Design the right cheek of a toy dinosaur's head; the left one is screwed to it. 100,000 a year.

Datum: the jaw's axis; x outward from the seam, y rearward, z up. The left cheek's three screw posts, 5.4 mm thick, end 3, 7 and 13 mm beyond the seam, at (y, z) = (-50.5, 8.2), (-34, 24) and (22, 23.5).

The jaw turns on a 5 mm peg from x = 33 to 37.5. Its fin, x = 11.8 to 15, must be stopped on the line from (-2.4, 11.3) to (-3.6, 14.7), with 170 N when the chin is pulled. The neck is 41.6 mm wide and 30 mm high, with a 2.5 mm groove behind its lip, 18.8 to 21.3 mm behind the jaw's axis along a body that drops 30 degrees toward the tail. Square to that line, the neck reaches from 11.6 mm below the axis to 18.4 above it.

A 1 mm lamp board lies at z = 35.2, its edge at x = 22 in two notches, y = -11 and -3.5. A clear canopy covers the top, and an eye lens needs a lit window. It will be dropped.

Everything here has to pull out of the mould straight along x, so I make it an open shell, with the seats of jaw, lamp board and canopy formed from the inside. It is injection moulded in ABS, 1.6 mm thick, which takes drops and lets the lens be solvent-welded.

Three screw wells end in bosses that cross the seam by 3.8, 7.8 and 13.8 mm, so that each sockets 0.8 mm over the other cheek's post. All screws enter from this side.

The jaw's peg turns in a 5.2 mm bore with a lead-in, inside a round boss on the cheek. A deep rib runs in to 10.2 mm from the seam, past the fin's full width, and forms the stop. The room cut round the jaw's axis, 12.8 mm in radius there, leaves only the outer 2.3 mm of the stop's 3.6 mm line. On the 3.2 mm fin, 170 N then makes 23 N/mm², and ABS yields at about 40.

The rear wall has half of the neck's opening. At 1.6 mm it drops into the 2.5 mm groove, so closing the cheeks locks the head on without a screw of its own.

Two forked ribs with lead-ins take the lamp board's edge. The canopy's seat follows its outline with 0.15 mm of gap, and the eye's window is 1.4 mm smaller than the lens all round.

The part in CadQuery (millimetres):

```python
"""Head right. Drawn with x outward from the seam and mirrored at the end, so that the finished cheek's outward side is -x."""

import math
import cadquery as cq

WALL = 1.6
DRAFT = 0.015  # mm a mm, on pads and side walls
PIN_DRAFT = 0.01  # on bosses and ribs and in wells
GAP = 0.15  # between pieces that only meet
RIB = 1.2
CLEAR = 3
POST_D = 5.4
WELL_D = 5.6
WELL_BOSS = 8.4
WELL_FLOOR, SOCKET = 1.8, 0.8
HIP_Z = 95
LEAN = 30
JAW_AT = (-76, 150)
NECK_Y = -72
COLLAR_W = 41.6
COLLAR_Z = (-2, 28)
GROOVE_W, GROOVE_DEPTH = 0.6, 0.3
HEAD_PLAN = [(-4, -68.4), (14.3, -68, 2), (26, -40, 3), (27.7, -28, 1), (35.6, -14, 2), (37.3, 0, 10), (36, 22, 6), (24, 42), (-4, 42.5)]
HEAD_SIDE = [(-72, -20), (-72, 12), (-55, 18, 14), (-38, 33.6, 4), (-13, 33.7, 3), (-4, 35.8, 3), (28, 36, 5), (39.9, 27, 4), (9.7, -25.3, 1.9), (-20, -32)]
HEAD_BEVELS = [((28, -28, 33), (0.55, -0.22, 0.82)), ((31, 0, -12.5), (0.9, 0, -0.43))]
BROW = [((25.5, -28, 33), (0.85, -0.39, 0.34)), ((35.3, 0, 35.6), (0.94, 0, 0.35)), ((31.4, 0, 46), (0.57, 0, 0.82)), ((20, 0, 49), (0.03, 0, 1)),
        ((24, -33, 33), (0.05, -0.6, 0.8)), ((20, 22, 48), (0.1, 0.6, 0.8)), ((20, 35, 34), (0.05, 1, 0.3)), ((33, 18, 34), (0.85, 0.5, 0.25)),
        ((35.6, 0, 30), (1, 0.03, 0)), ((0, 0, 26), (0.03, 0, -1)), ((-4, 0, 0), (-1, 0, 0))]  # a point and the normal of each facet
MOUTH = [(-75, -2.4), (-54, -2), (-50, -4), (-47, -4), (-43, 3), (-40.5, 3), (-39, 0), (-34, 0), (-29, 5.5), (-19, 7.3),
         (-15.5, 3.6), (-8, 3.6), (-8, -8), (9, -8), (10.5, -13.5), (0, -33), (-75, -40)]
LIP_LINE = [(-72, 0.8), (-66, 1), (-40, 8.3), (-28, 10.4), (-14, 13.5), (6, 18)]
PALATE = [(-70, -0.4), (-50.5, 0), (-43.2, 4.9), (-28, 8), (-12, 10)]
JAW_BOSS_D, JAW_BOSS_X, JAW_DOME = 25, (33.7, 39.8), (17, 2)
JAW_PEG = 5
HEAD_SCREWS = [(-50.5, 8.2, 3), (-34, 24, 7), (22, 23.5, 13)]  # y, z and where the bosses meet
NOSE = [((0, -62, 12), (0, -1, 0.33)), ((0, -51.5, 38), (0, -0.6, 0.8)), ((0, -44, 42.5), (0, -0.27, 1)), ((13, -62, 13), (0.86, -0.46, 0.16)),
        ((20, -34, 41), (0.62, -0.3, 0.72)), ((23.6, -26, 33), (1, -0.05, 0.1)), ((0, -12, 30), (0, 1, 0.3)), ((0, 0, -6), (0, 0, -1))]
NOSE_PANEL = [(-65, 7), (-55.5, 38.3, 6), (-45, 43.3, 12), (-36, 44.5), (-36, 7)]
NOSE_PANEL_W = (13.4, 10)  # half widths at its foot and its top
CREST = [((0, -31, 46.5), (0, -0.58, 0.81)), ((0, 0, 62), (0, 0.02, 1)), ((14, -31, 46.5), (0.7, -0.44, 0.56)), ((15, 0, 61.8), (0.75, 0, 0.66)),
         ((21.2, 0, 55.4), (0.83, 0, 0.55)), ((26.8, 0, 47), (1, 0, 0.03)), ((23.5, -28, 37), (0.98, -0.18, 0.03)), ((0, -34, 38), (0, -1, 0.1)),
         ((0, 12, 61), (0, 0.6, 0.8)), ((0, 27, 45), (0, 1, 0.15)), ((24, 14, 47), (0.78, 0.6, 0.15)), ((0, 0, 20), (0, 0, -1))]
CANOPY_BASE = [(-75, 8), (-55, 13.8), (-36, 29.4), (45, 29.6)]
EYE = [(-1.5, 0.8, 0.8), (14.5, 0.8, 2), (16, 6, 4), (12.5, 12, 1.2)]  # on the brow's first facet
EYE_RIM = 1.4
LAMP_BOARD, LAMP_BOARD_T, LAMP_BOARD_Z = (-24.5, 24.5, -21.5, 0.5), 1, 35.2  # level with the eyes
LAMP_RIBS, LAMP_RIB_Z, LAMP_LAP = (-11, -3.5), (32.8, 38.6), 2.5
CANOPY_RIBS = (-24.5, 4)
JAW_FIN_X = -13.4
JAW_FIN_T = 3.2
JAW_STOP = [(-14, 9.4), (-2.35, 11.3), (-3.6, 14.7), (-14, 10.2)]  # in each cheek; a fin meets it when the jaw is pulled open
SIDE = cq.Plane.YZ()  # sketches in y and z, pulled along x

EYE_FACET = cq.Plane(BROW[0][0], (-BROW[0][1][1], BROW[0][1][0], 0), BROW[0][1])
TORSO_IN_HEAD = cq.Plane(
    (0, -JAW_AT[0], HIP_Z - JAW_AT[1]),
    (0, math.cos(math.radians(LEAN)), -math.sin(math.radians(LEAN))),
    (1, 0, 0),
)


def inset(corners, by):
    """Corners (a, b, radius) with each edge moved inward by a size."""
    points = [cq.Vector(*c[:2]) for c in corners]
    hand = math.copysign(1, sum(p.cross(q).z for p, q in zip(points, points[1:] + points[:1])))
    moved = []
    for k, corner in enumerate(corners):
        a, b = (points[k] - points[k - 1]).normalized(), (points[(k + 1) % len(points)] - points[k]).normalized()
        turn = a.cross(b).z * hand
        spot = points[k] + (b - a) * (by / turn)
        radius = max(corner[2] - math.copysign(1, turn) * by, 0.2) if corner[2:] and corner[2] else 0
        moved.append((spot.x, spot.y, radius))
    return moved


def outline(corners, by=0, plane=SIDE, high=0):
    """A closed line through corners, each rounded by its radius, at a height over the plane."""
    corners = inset(corners, by)
    points, bends = [cq.Vector(*c[:2]) for c in corners], []
    for k, spot in enumerate(points):
        a, b = (points[k - 1] - spot).normalized(), (points[(k + 1) % len(points)] - spot).normalized()
        half, radius = a.getAngle(b) / 2, corners[k][2]
        reach = radius / math.tan(half)
        bends.append((spot + a * reach, spot + (a + b).normalized() * (radius / math.sin(half) - radius), spot + b * reach))
    edges = []
    for k, bend in enumerate(bends):
        if corners[k][2]:
            edges.append(cq.Edge.makeThreePointArc(*bend))
        edges.append(cq.Edge.makeLine(bend[2], bends[(k + 1) % len(bends)][0]))
    return cq.Wire.assembleEdges(edges).moved(cq.Location(plane) * cq.Location(cq.Vector(0, 0, high)))


def slab(corners, levels, plane=SIDE):
    """An outline lofted straight through levels (height, inset): drafted walls and bevels."""
    return cq.Solid.makeLoft([outline(corners, by, plane, high) for high, by in levels], True)


def pad(corners, root, tip, plane=SIDE, by=0):
    """An outline drawn from its root to its tip, with draft."""
    return slab(corners, [(root, by), (tip, by + abs(tip - root) * DRAFT)], plane)


def box(a0, a1, b0, b1):
    return [(a0, b0), (a1, b0), (a1, b1), (a0, b1)]


def strip(line, wide):
    """A band along a line that runs left to right."""
    return [(a, b - wide / 2) for a, b in line] + [(a, b + wide / 2) for a, b in line[::-1]]


def prism(corners, start, end, plane=SIDE, by=0):
    return cq.Solid.extrudeLinear(outline(corners, by, plane, start), [], plane.zDir * (end - start))


def rib(corners, tip, root):
    """An outline at its tip, which widens toward its root."""
    return slab(corners, [(tip, 0), (root, -abs(root - tip) * PIN_DRAFT)])


def turned(steps, at=(0, 0)):
    """A round solid along x through steps (height, diameter), standing at a place (y, z)."""
    points = [(steps[0][0], 0), *((high, d / 2) for high, d in steps), (steps[-1][0], 0)]
    return cq.Workplane("XY").polyline(points).close().revolve(360, (0, 0, 0), (1, 0, 0)).translate((0, *at)).val()


def peg(d, tip, root, at=(0, 0)):
    """A boss or core pin, d across at its tip and wider toward its root."""
    return turned([(tip, d), (root, d + 2 * PIN_DRAFT * abs(root - tip))], at)


def pin(d, start, end, at=(0, 0)):
    return turned([(start, d), (end, d)], at)


def well_boss(at, joint, mouth):
    """The boss round a screw well, with a socket for the other half's post."""
    way = math.copysign(1, mouth - joint)
    return peg(WELL_BOSS, joint - way * SOCKET, mouth, at).cut(pin(POST_D + 2 * GAP, joint, joint - way * 2, at))


def well(at, joint, mouth):
    """The room for a screw and its driver."""
    way = math.copysign(1, mouth - joint)
    seat = joint + way * WELL_FLOOR
    return turned([(joint - way * 0.5, CLEAR), (seat, CLEAR), (seat, WELL_D), (mouth, WELL_D + 2 * PIN_DRAFT * abs(mouth - seat))], at)


def cap(d, high, base):
    """A spherical cap on a flat base."""
    radius = (d * d / 4 + high * high) / (2 * high)
    return (
        cq.Workplane("XY")
        .moveTo(base, 0)
        .lineTo(base, d / 2)
        .threePointArc((base + high - radius + math.sqrt(radius * radius - d * d / 16), d / 4), (base + high, 0))
        .close()
        .revolve(360, (0, 0, 0), (1, 0, 0))
        .val()
    )


def behind(point, normal, by=0):
    """All that lies behind a plane, moved inward by a size."""
    return cq.Workplane(cq.Plane(point, normal=normal)).workplane(offset=-by).rect(900, 900).extrude(-450).val()


def faceted(facets, by=0, edge=0):
    """The solid inside all facets (point, normal), moved inward by a size, its edges rounded."""
    radius = max(edge - by, 0)
    body = cq.Workplane("XY").box(400, 400, 400)
    for point, normal in facets:
        body = body.intersect(behind(point, normal, by + radius))
    solid = body.solids().val()
    if not radius:
        return solid
    shells = solid.shell([], radius, kind="arc").Shells()
    return cq.Solid.makeSolid(max(shells, key=lambda s: s.Area()))  # the outer skin, filled


def mirrored(facets):
    return facets + [((-p[0], *p[1:]), (-n[0], *n[1:])) for p, n in facets if n[0]]


def head_body(by=0):
    lower = prism(HEAD_PLAN, -40, 60, cq.Plane.XY(), by).intersect(pad(HEAD_SIDE, -5, 45, SIDE, by))
    for point, normal in HEAD_BEVELS:
        lower = lower.intersect(behind(point, normal, by))
    return lower.fuse(faceted(BROW, by, 1))


def canopy_body(by=0):
    foot, top = NOSE_PANEL_W
    front = prism([(-foot, 5), (foot, 5), (top, 48), (-top, 48)], 20, 80, cq.Plane.XZ(), by)
    panel = prism(NOSE_PANEL, -20, 20, SIDE, by).intersect(front)
    return faceted(mirrored(NOSE), by, 6).fuse(faceted(mirrored(CREST), by, 1.8), panel)


def canopy_underside(by=0):
    return prism([(y, z - by) for y, z in CANOPY_BASE] + [(CANOPY_BASE[-1][0], -30), (CANOPY_BASE[0][0], -30)], -60, 60)


LEFT_HALF = behind((0, 0, 0), (-1, 0, 0))
OUTSIDE = LEFT_HALF.cut(head_body(WALL / 2))


def within(*features):
    """Bosses and ribs, trimmed where they would break out of the head on this side of its parting."""
    return features[0].fuse(*features[1:]).cut(OUTSIDE)


def jaw_boss(by=0):
    (inner, outer), (dome_d, dome_h) = JAW_BOSS_X, JAW_DOME
    drum = turned([(inner - by, JAW_BOSS_D - 2 * by), (outer - 1.2 - by / 2, JAW_BOSS_D - 0.3 - 2 * by), (outer - by, JAW_BOSS_D - 2.6 - by)])
    return drum.fuse(cap(dome_d - by, dome_h, outer - by))


def eye_window():
    corners = [(*EYE_FACET.toWorldCoords(c[:2]).toTuple()[1:], 0.8) for c in inset(EYE, EYE_RIM)]
    return prism(corners, 22, 35)


def lamp_rib(y):
    """A fork for the lamp board's edge, with a lead-in."""
    root, middle, half = LAMP_BOARD[1] - LAMP_LAP + 0.1, LAMP_BOARD_Z + LAMP_BOARD_T / 2, LAMP_BOARD_T / 2 + 0.08
    tip = root - LAMP_LAP
    slot = slab(box(y - 2, y + 2, middle - half, middle + half), [(tip - 0.1, -0.8), (tip + 0.7, 0), (root, 0)])
    return rib(box(y - RIB / 2, y + RIB / 2, *LAMP_RIB_Z), tip, 40).cut(slot)


lip_groove = prism(strip(LIP_LINE, GROOVE_W), -1, 45).cut(head_body(GROOVE_DEPTH))
bosses_and_ribs = within(
    *(well_boss((y, z), -joint, 40) for y, z, joint in HEAD_SCREWS),
    rib(strip(PALATE, WALL), 0, 40),
    rib(JAW_STOP, -JAW_FIN_X - JAW_FIN_T, 40),
    rib(box(-60.4, -59, 0, 11.9), 0, 40),  # carries the canopy's nose
    *(rib(box(y - RIB / 2, y + RIB / 2, 23, CANOPY_BASE[2][1] - 0.1), 21, 40) for y in CANOPY_RIBS),
)
mouth_cut = pad(MOUTH, 45, -5, SIDE, -0.4)
jaw_room = peg(JAW_BOSS_D + 0.2, JAW_BOSS_X[0], -5)
neck_opening = pad(box(NECK_Y - 2.6, NECK_Y + 3, *COLLAR_Z), -1, COLLAR_W / 2 + GAP, TORSO_IN_HEAD, -0.45)

bore, mouth = JAW_PEG + 0.2, JAW_BOSS_X[0] - 0.3
jaw_bearing = peg(JAW_PEG + 3.4, mouth, JAW_BOSS_X[1] + 0.8).cut(
    turned([(mouth, bore + 0.9), (mouth + 0.4, bore + 0.12), (JAW_BOSS_X[1] + 1, bore)])
)

head = (
    cq.Workplane(obj=head_body().intersect(LEFT_HALF))
    .cut(head_body(WALL))
    .cut(lip_groove)  # the line of the lip
    .union(bosses_and_ribs)
    .cut(mouth_cut)
    .cut(jaw_room)
    .cut(neck_opening)
    .cut(canopy_body(-GAP).cut(canopy_underside(0.05)))  # the canopy's seat
    .union(within(*(lamp_rib(y) for y in LAMP_RIBS)))
    .union(jaw_boss())
    .cut(jaw_boss(WALL))
    .union(jaw_bearing)
    .cut(eye_window())
)
for y, z, joint in HEAD_SCREWS:
    head = head.cut(well((y, z), -joint, 45))

result = head.mirror("YZ")
```
